- Seat of a trumpet's water key: water drains through it, and a cork pad shuts it.
- Stands on the outside of a bent brass tube, in a 4 mm hole. One tube is 12.7 mm outside with 0.5 mm of wall, the other 13.8 mm with 1.05 mm.
- The cork is 7 mm across and 2 mm thick. When shut, its backing lies 2.95 mm above the tube's crown, and the cork should be squeezed by about a quarter of a millimetre.
- A spring presses the cork on with 4 to 5 N.
- Airtight at 0.2 bar; wet inside most of the time.
- Should drain freely and not disturb the airway.
- 40 a year.

Cork seals best against a narrow rim that sinks into it. The top of the nipple is therefore a ring only 0.35 mm wide, between the 3 mm drain and a 3.7 mm edge. Its area is 3.7 mm², so 4 N presses it with about 1.1 MPa, far above the 0.02 MPa of the breath.

The rim stands 1.2 mm above the tube's crown. That leaves 1.75 mm for the 2 mm cork, which is the squeeze of 0.25 mm.

Below, a 3.9 mm spigot drops into the 4 mm hole, to 0.7 mm below the crown, and centres the part for soldering. It reaches at most 0.2 mm into the airway of the thinner tube. A 5.5 mm flange covers the hole's edge, and a cone runs from it up to the rim. A flat flange would not seat on the round tube: at its sides it would hang about 0.6 mm above it, and the part would sit up to 0.12 mm low on the hole's edge and could rock. The underside is therefore hollowed along the tube. Both tubes also bend away lengthwise, by 0.07 and 0.12 mm at the hole's edge, so a hollow of the tube's own radius would rock that way instead. This one is shallower, with a radius of 9.5 mm, and its top lies 0.06 mm below the crown. On either tube the part rests on two opposite points of the hole's edge, with the points between them only 0.04 mm clear. It sits at most 0.02 mm low, which leaves 0.23 mm of squeeze. A light, flat clamp on the rim keeps it square while it is soldered. The solder fills the gap under the flange, about 0.15 mm at most, and seals in the 0.05 mm gap round the spigot, which is at least 0.38 mm deep. The part is turned from C360 bar, a small end mill cuts the hollow round the spigot, and it is tumbled.

The model, in OpenSCAD:

```openscad
// Nipple.

$fn = 96;

NIPPLE_D = 5.5;
NIPPLE_H = 1.2;
NIPPLE_RIM = 3.7;  // a narrow rim sinks into the cork
DRAIN_D = 3;
DRAIN_SEAT = 4;
HOLLOW_R = 9.5;  // shallower than the tubes, which also bend lengthwise: seats on the hole's edge of either
HOLLOW_Z = -0.06;

module hollow() {  // runs along the tube, which lies along y
    difference() {
        translate([0, 0, HOLLOW_Z - HOLLOW_R])
            rotate([90, 0, 0])
                cylinder(h = 2 * NIPPLE_D, r = HOLLOW_R, center = true, $fn = 360);
        translate([0, 0, -1])
            cylinder(h = 1, d = DRAIN_SEAT - 0.1);  // leaves the spigot
    }
}

difference() {
    rotate_extrude()
        polygon([
            [DRAIN_D / 2, -0.7],
            [NIPPLE_D / 2, -0.7],
            [NIPPLE_D / 2, 0.4],
            [NIPPLE_RIM / 2, NIPPLE_H],
            [DRAIN_D / 2, NIPPLE_H],
        ]);
    hollow();
}
```
